Design the lower floor of a quadcopter's hub, 1,000 a year. The datum is the craft's centre, nose toward −y.

On each diagonal an arm stands on top: two M2.5 screws at radius 56.5, 11 mm to either side, and two 2 mm pegs at radius 53, 9 mm to either side. The leg below shares those screws. It adds an M2.5 at radius 42 (head 4.7 mm) and two ridges, 7 mm long and 8.7 mm across both, at radius 53.

The gimbal hangs from M2.5 screws at (±9, −24) and (±11, −54). Its 3 mm pins may rise at (0, −66) and (0, −47), and its leads pass down near the second. A power module takes M2.5 at (30.5, 0) and (40.5, 0). The receiver's aerial, 1 mm thick, passes down at (−50, 7). The battery, 34 mm wide, needs a 20 mm strap at y = 71.

The plate also distributes 50 A, through a 60 A fuse. The supply's leads are soldered on at (50, ±18.5), plus toward the nose, each arm's pair at radius 44.5, 7.5 mm to either side, and the gimbal's at (±4, −34). Each arm pulls outward with 38 N. A one-footed landing pulls about 210 N on one inner screw.

The plate must carry both load and current, so I choose FR4 circuit laminate, 1.6 mm thick. It is drilled and routed, which needs no die at 1,000 a year.

Bare laminate can't carry the 50 A, so the plate has 70 µm copper on both faces, plus on the upper and minus on the lower, at least 15 mm wide wherever the whole current passes. That is 1.05 mm², which 50 A warms by about 37 K by the formula of IPC-2221. The tightest place, between a side slot and the nearest arm screw, has room for 18 mm. The 60 A fuse bridges a gap in the plus copper, between the supply's pad and all the others. On both faces the copper stays 3.4 mm from the centre of every M2.5 hole, since a screw that touched both faces would short the battery. That leaves 1 mm round a 4.7 mm head, and also clears the arm screws, which pass the plate as bare shanks into metal inserts.

All leads are soldered on from above, since the legs' tops lie under the arms' pads. Beside each minus pad, plated holes of 0.5 mm lead down to the lower copper: 36 at the supply, twelve at each arm and two at the gimbal. With walls of 20 µm the 36 have 1.18 mm² of copper, a little more than the 15 mm strip. Black solder mask covers all but the pads.

The outline is 120 x 178 mm, with a tab at each end. The rear tab has two slots, 26 x 4.5 mm, at x = ±17.5. They pass the 20 mm strap and leave a 30.5 mm web for it to close round. The front tab has the same pair.

Eighteen holes of 2.9 mm clear the M2.5 screws, and eight of 2.2 mm take the pegs. At each root a 10 x 9 mm window takes the leg's ridges with 0.3 mm of play across them. A 6 mm hole clears the front gimbal pin. The 30 x 10 mm slot at y = −44 clears the other pin and passes the leads.

Under the inner screw's head, 210 N on 10.7 mm² is about 20 MPa. How far the plate bends there in a hard landing is still to be tested.

The part in CadQuery (millimetres):

```python
"""Lower plate."""

import math
import cadquery as cq

ARM_ANGLES = (-45, -135, 135, 45)  # front left, front right, rear right, rear left
PLATE_T = 1.6  # the 0.07 copper on each face and its plated holes are left to the circuit's artwork
HUB_R, HUB_HALF = 62, 15.5  # at each arm: the edge's distance from the centre, and half the width of the leg's top, which the edge outreaches
POST_SCREW = (56.5, 11)
M25_CLEAR = 2.9
LEG_SCREW_R = 42  # each leg's third screw, far from the edge that a landing pries on
PEG = (53, 9)
PEG_HOLE = 2.2
LOWER_HALF, LOWER_SIDE = 60, 22
TAB_HALF, TAB_END, TAB_CHAMFER = 26.5, 89, 4
TAB_SLOT = (17.5, 71, 26, 4.5)  # x, y, length, width
CROSS_SLOT = (44, 30, 10)  # y, length, width
SIDE_SLOT = (49, 20, 10)  # x, length, width
VENT_PITCH, VENT_W, VENT_LS = 9, 3.5, (26, 36, 26)
ROOT_HOLE = (53, 10, 9)  # for the leg's keys: radius, length, width
PIN_WAY = 6  # over the gimbal's front safety pin
MODULE_X = 35.5
MODULE_SCREW_X = 5
MOUNT_SCREWS = ((9, -24), (-9, -24), (11, -54), (-11, -54))
FIRM_DAMPERS = ((0, -66), (0, -47))


def polar(radius, degrees):
    return radius * math.cos(math.radians(degrees)), radius * math.sin(math.radians(degrees))


def turned(degrees, x, y):
    c, s = polar(1, degrees)
    return c * x - s * y, s * x + c * y


def pair(x, y):
    return [(x, y), (x, -y)]


def corners(x, y):
    return pair(x, y) + pair(-x, y)


def both_sides(points):
    """A closed outline, symmetric about the x axis, from its half."""
    return [*points, *[(x, -y) for x, y in reversed(points)]]


POST_HOLES = [turned(angle, *at) for angle in ARM_ANGLES for at in pair(*POST_SCREW)]
LEG_HOLES = [polar(LEG_SCREW_R, angle) for angle in ARM_ANGLES]
MODULE_TAPS = [(-MODULE_SCREW_X, 0), (MODULE_SCREW_X, 0)]
MODULE_HOLES = [(MODULE_X + x, y) for x, y in MODULE_TAPS]
LOWER_HOLES = POST_HOLES + LEG_HOLES + MODULE_HOLES + list(MOUNT_SCREWS)
PEG_HOLES = [turned(angle, *at) for angle in ARM_ANGLES for at in pair(*PEG)]


def lower_plate_blank():
    diagonal = HUB_R * math.sqrt(2)
    quarter = [(TAB_HALF - TAB_CHAMFER, TAB_END), (TAB_HALF, TAB_END - TAB_CHAMFER), (TAB_HALF, diagonal - TAB_HALF),
               turned(45, HUB_R, -HUB_HALF - 2), (LOWER_HALF, LOWER_SIDE)]
    half = both_sides(quarter)
    outline = half + [(-x, -y) for x, y in half]
    cross_slots = (
        cq.Workplane("XY")
        .pushPoints(pair(0, CROSS_SLOT[0]))
        .rect(*CROSS_SLOT[1:])
        .extrude(PLATE_T)
        .edges("|Z").fillet(2)
    )
    side_slots = (
        cq.Workplane("XY")
        .pushPoints([(SIDE_SLOT[0], 0), (-SIDE_SLOT[0], 0)])
        .rect(SIDE_SLOT[2], SIDE_SLOT[1])
        .extrude(PLATE_T)
        .edges("|Z").fillet(2)
    )
    root_holes = (
        cq.Workplane("XY")
        .polarArray(ROOT_HOLE[0], 45, 360, 4)
        .rect(*ROOT_HOLE[1:])
        .extrude(PLATE_T)
        .edges("|Z").fillet(1.5)
    )
    blank = (
        cq.Workplane("XY")
        .polyline(outline).close()
        .extrude(PLATE_T)
        .edges("|Z").fillet(2)
        .cut(cross_slots)
        .cut(side_slots)
        .cut(root_holes)
        .pushPoints(corners(*TAB_SLOT[:2]))
        .slot2D(*TAB_SLOT[2:], angle=90)
        .cutThruAll()
    )
    for k, length in enumerate(VENT_LS):
        blank = blank.pushPoints([((k - 1) * VENT_PITCH, 0)]).slot2D(length, VENT_W, angle=90).cutThruAll()
    return blank.pushPoints([FIRM_DAMPERS[0]]).circle(PIN_WAY / 2).cutThruAll()


plate = (
    lower_plate_blank()
    .pushPoints(LOWER_HOLES)
    .circle(M25_CLEAR / 2)
    .cutThruAll()
    .pushPoints(PEG_HOLES)
    .circle(PEG_HOLE / 2)
    .cutThruAll()
)

result = plate
```
